Under the tail of a drone's lid, a small support must hold the satellite receiver with its compass and the lid's catch. Datum: the catch's centre; x to the left, y aft, mm.
- Two posts stand at x = ±24, y = 0, with M4 threads in their tops.
- Catch: a rubber grommet made for a 10 mm hole in a 2.5 mm panel. A stud on the lid snaps into it and pulls out upward at 15 N.
- Receiver: 42 in diameter, 22 g, stuck down on a 30 mm round pad at (−22, −40). Its compass must not be disturbed.
- The tank's filler cap, 67 in diameter, is centred at (38, −56) and stands higher than the posts. It has to turn freely by hand.
- The tank's top lies 1.5 below the posts' tops and ends at y = −15, so nothing may hang down ahead of that.
- Damp air and splashes of spray. Yearly need: 300.

The compass rules out magnetic steel, and the grommet wants a 2.5 mm panel. A flat plate of 2.5 mm 6061-T6, laser cut and anodised, answers both. With no bends, nothing hangs down toward the tank. Only the grommet's lower rim and the stud reach below the plate, and they lie aft of the tank's end.

A bar 62 long and 20 wide spans the posts, with 4.5 mm holes for their M4 screws and a 10 mm hole between them for the grommet. Opening the lid pulls 15 N at mid-span: 15 × 48 / 4 = 180 N mm. Beside the grommet's hole 10 mm of width remains, or 10.4 mm³, so the stress is 17 MPa.

From the bar's right half a tongue 34 wide reaches forward under the receiver. The pad is fully supported, while the receiver's rim may overhang.

The left front corner is left empty for the filler. The tongue's rounded corner passes 10.6 mm from the cap, and all corners are rounded where a hand turns it. The receiver's overhanging rim comes nearer: √(60² + 16²) − 33.5 − 21 = 7.6 mm. The cap turns clear of it, but a finger does not fit between them, so the cap is gripped on its other sides.

CAD program (CadQuery, mm):

```python
"""Tail plate. The origin lies amid the aircraft, 218 ahead of the catch's centre; z = 0 is the plate's underside."""

import cadquery as cq

PLATE_T = 2.5
M4_CLEAR = 4.5
LEAD_WAY_D = 10
CATCH_Y = 218
CATCH_POSTS = (24, -24)
GPS_AT = (-22, 178)  # the receiver's centre

(x, y), end = GPS_AT, CATCH_POSTS[0] + 7

# corners (x, y, radius)
corners = [
    (end, CATCH_Y - 10, 6),
    (end, CATCH_Y + 10, 8),
    (-end, CATCH_Y + 10, 8),
    (x - 17, y + 17, 20),
    (x - 17, y - 17, 12),
    (x + 17, y - 17, 12),
    (x + 17, CATCH_Y - 10, 8),
]

tail = cq.Workplane("XY").polyline([c[:2] for c in corners]).close().extrude(PLATE_T)
for cx, cy, radius in corners:
    corner = cq.selectors.NearestToPointSelector((cx, cy, PLATE_T / 2))
    tail = tail.edges("|Z").edges(corner).fillet(radius)

tail = (
    tail.faces(">Z")
    .workplane(origin=(0, CATCH_Y, 0))
    .pushPoints([(post, 0) for post in CATCH_POSTS])
    .hole(M4_CLEAR)
    .pushPoints([(0, 0)])
    .hole(LEAD_WAY_D)
)

result = tail
```
